Right half of a toy robot's gearbox. Shafts are given as (x forward, z above floor); depths run outward from the joint with the left half; mm.

- Axle (−6, 6): 1.5 steel, 171 rpm. Gear 7.6 across, depth 3.9 to 5.7. The wheel's hub starts at 12.1; its rim is open to 7.0 across; the tyre's middle is at 11.7.
- Pin (−7.06, 10.99): 1 × 16, shared by both halves. Gear 11.8 across to depth 3.5, then 3.8 to 5.7.
- Pin (0.14, 10.99): 1 × 12, shared. Gear 10.6 across to 1.7, then 3.8 to 3.9.
- Motor (6.47, 12.22): 6 × 10, nose at 2.9, pinion 3.5 across.
- Left half: one 1.7 × 6 screw, from this side, at (−3, 19.8).
- Chassis: top at z 7; 1.7 screw from below at x 1.5, depth 7.8, tip at z 11.8. The case hangs through its windows: x −13.8 to 6.8 as far as depth 5.15, x −11.7 to −0.9 as far as 7.0, and x −8.2 to −3.8 as far as 14.85.
- Load: 35 N up at the tyre.
- Paper dust outside; 200,000 a year.

The axle runs directly in the case, so the case is acetal, which slides well on steel. Injection moulding places all four shafts in one tool, and their centre distances depend on it.

The bearing is a tube with a 1.57 mm bore that reaches into the wheel to 12.0 mm, just past the tyre's middle. The floor's push then falls within the bearing and does not tilt the axle. At the tube's root, 35 N × 4.9 mm on 5.1 mm³ gives 34 MPa.

Walls are 1.0 mm and follow the gears with about 0.3 mm of room, which keeps the case small and the dust out. It steps out to 5.8 mm only where the last gear pair needs the depth.

The motor's nose presses into a 5.96 mm seat with three crush ribs behind it. The pins sit in blind 1.03 mm holes, and closing the halves traps them. A foot takes the chassis screw.

The model, in OpenSCAD:

```openscad
// Gearbox right. X is forward, Y is height above the floor, Z is depth outward from the joint; names in _Z are heights, names in _Y are depths.

$fn = 96;
eps = 0.01;

CORE_DRAFT = 0.6;
SCREW_L = 6;
SCREW_PILOT = 1.3;
SCREW_CLEAR = 2.0;
SCREW_GRIP = 1.3;
BOSS_D = 3.6;
PLAY = 0.2;
CHASSIS_Z = 5.8;
CHASSIS_T = 1.2;
DECK_Z = CHASSIS_Z + CHASSIS_T;
MODULE = 0.3;
SHIFT = 0.4;
MOTOR_TEETH = 9;
FIRST_TEETH = 34;
SECOND_TEETH = 38;
PINION_TEETH = 10;
OUTPUT_TEETH = 24;
TYRE_D = 12;
AXLE_X = -6;
AXLE_D = 1.5;
PIN_D = 1.0;
FIRST_PIN_L = 12;
SECOND_PIN_L = 16;
BEARING_Y = 12.0;
BEARING_PLAY = 0.07;
MOTOR_D = 6;
MOTOR_L = 10;
MOTOR_Y = 2.9;
// the scar on a gear's hub, and the recess that it turns in
GATE_D = 1.7;
GATE_ROOM = 0.5;
CASE_WALL = 1.0;
CASE_Y = 4.0;
BAY_Y = 5.8;
CASE_GAP = 0.3;
CASE_SCREW = [-3, 19.8];
MOUNT_X = 1.5;
MOUNT_Y = 7.8;

function toward(start, length, angle) = start + length * [cos(angle), sin(angle)];

function centres(teeth, other) = MODULE * (teeth + other) / 2;

STAGE_ANGLES = [102, 0, 11];
AXLE = [AXLE_X, TYRE_D / 2];
SECOND_PIN = toward(AXLE, centres(OUTPUT_TEETH, PINION_TEETH), STAGE_ANGLES[0]);
FIRST_PIN = toward(SECOND_PIN, centres(SECOND_TEETH, PINION_TEETH), STAGE_ANGLES[1]);
MOTOR = toward(FIRST_PIN, centres(FIRST_TEETH, MOTOR_TEETH), STAGE_ANGLES[2]);

// A round bar along Z, tapered if it has a second diameter.
module rod(at, start, end, d, end_d = undef) {
    translate([at[0], at[1], start])
        cylinder(h = end - start, d1 = d, d2 = is_undef(end_d) ? d : end_d);
}

// A solid of revolution about Z from (r, z) corners.
module turned(profile) {
    rotate_extrude() polygon(profile);
}

// A band round [centre, radius] circles, drafted inward as it rises; below extends it under its base.
module drafted(circles, h, below = 0) {
    hull()
        for (c = circles)
            translate([c[0][0], c[0][1], -below])
                cylinder(h = h + below,
                         r1 = c[1] + below * tan(CORE_DRAFT),
                         r2 = c[1] - h * tan(CORE_DRAFT));
}

// Pinions are shifted out and their tips shortened, the motor's most; wheels are shifted in.
function tip_radius(teeth) =
    let (addendum = teeth == MOTOR_TEETH ? SHIFT + 0.85
                  : teeth == PINION_TEETH ? SHIFT + 0.95
                  : 1 - SHIFT)
    MODULE * (teeth / 2 + addendum);

function case_circles(more) =
    let (gap = CASE_GAP + more)
    [
        [AXLE, tip_radius(OUTPUT_TEETH) + gap],
        [FIRST_PIN, tip_radius(FIRST_TEETH) + gap],
        [MOTOR, MOTOR_D / 2 - 0.1 + gap],
        [SECOND_PIN, tip_radius(SECOND_TEETH) + gap]
    ];

function bay_circles(more) = [
    [AXLE, tip_radius(OUTPUT_TEETH) + CASE_GAP - 0.07 + more],
    [SECOND_PIN, tip_radius(PINION_TEETH) + CASE_GAP + 0.1 + more]
];

// A straight seat that grips the motor's nose, and a drafted lead-in with three crush ribs.
module motor_bore() {
    seat = MOTOR_D / 2 - 0.02;
    translate([MOTOR[0], MOTOR[1], MOTOR_Y])
        difference() {
            turned([[0, 0], [seat, 0], [seat, 2.6], [seat + 0.25, MOTOR_L], [0, MOTOR_L]]);
            for (angle = [90, 210, 330])
                rotate(angle) translate([seat + 0.4, 0, 3]) cylinder(h = 2.6, r = 0.4);
        }
}

module mount_pilot() {
    translate([MOUNT_X, DECK_Z - 0.5, MOUNT_Y])
        rotate([-90, 0, 0])
            cylinder(h = CHASSIS_Z + SCREW_L + 0.5 - (DECK_Z - 0.5),
                     d1 = SCREW_PILOT + 0.05, d2 = SCREW_PILOT - 0.06);
}

boss_h = SCREW_GRIP;
hole_d = SCREW_CLEAR;

sleeve_end = MOTOR_Y + MOTOR_L - 4;
scar = (GATE_D + PLAY) / 2;
journal = (AXLE_D + BEARING_PLAY) / 2;
pins = [[FIRST_PIN, CASE_Y, FIRST_PIN_L], [SECOND_PIN, BAY_Y, SECOND_PIN_L]];

module pin_mouth() {
    turned([[0, -eps], [scar, -eps], [scar, GATE_ROOM], [PIN_D / 2, GATE_ROOM + 0.25], [0, GATE_ROOM + 0.25]]);
}

module foot() {
    size = [BOSS_D + 0.1, SCREW_L + 0.2];
    h = MOUNT_Y + BOSS_D / 2 - CASE_Y - 0.5;
    inset = 2 * h * tan(CORE_DRAFT);
    translate([MOUNT_X, DECK_Z + size[1] / 2, CASE_Y + 0.5])
        linear_extrude(height = h, scale = [1 - inset / size[0], 1 - inset / size[1]])
            square(size, center = true);
}

module shell() {
    drafted(case_circles(CASE_WALL), CASE_Y + CASE_WALL);
    translate([0, 0, CASE_Y])
        drafted(bay_circles(CASE_WALL), BAY_Y + CASE_WALL - CASE_Y);
    drafted([for (y = [-2.4, 0]) [CASE_SCREW + [0, y], (BOSS_D + 0.3) / 2]], boss_h);
    foot();
    rod(AXLE, BAY_Y, BEARING_Y, 3.8, 3.6);
    rod(MOTOR, CASE_Y, sleeve_end, MOTOR_D + 2.3, MOTOR_D + 2.2);
    for (p = pins)
        rod(p[0], p[1], p[2] / 2 + PLAY + CASE_WALL, 3.4, 3.2);
}

difference() {
    union() {
        difference() {
            shell();
            drafted(case_circles(0), CASE_Y, eps);
            translate([0, 0, CASE_Y])
                drafted(bay_circles(0), BAY_Y - CASE_Y, eps);
        }
        rod(MOTOR, MOTOR_Y - 0.95, CASE_Y + eps, MOTOR_D + 1.9);
    }
    motor_bore();
    rod(MOTOR, 1, MOTOR_Y + eps, 2 * tip_radius(MOTOR_TEETH) + 0.3);
    translate(AXLE)
        turned([
            [0, BAY_Y - eps], [journal, BAY_Y - eps], [journal, BEARING_Y - 0.2],
            [journal + 0.2, BEARING_Y], [journal + 0.2, BEARING_Y + eps], [0, BEARING_Y + eps]
        ]);
    for (p = pins) {
        rod(p[0], p[1] - eps, p[2] / 2 + PLAY, PIN_D + 0.03);
        translate([p[0][0], p[0][1], p[1]]) pin_mouth();
    }
    rod(CASE_SCREW, -eps, boss_h + eps, hole_d + 0.06, hole_d - 0.06);
    mount_pilot();
}
```
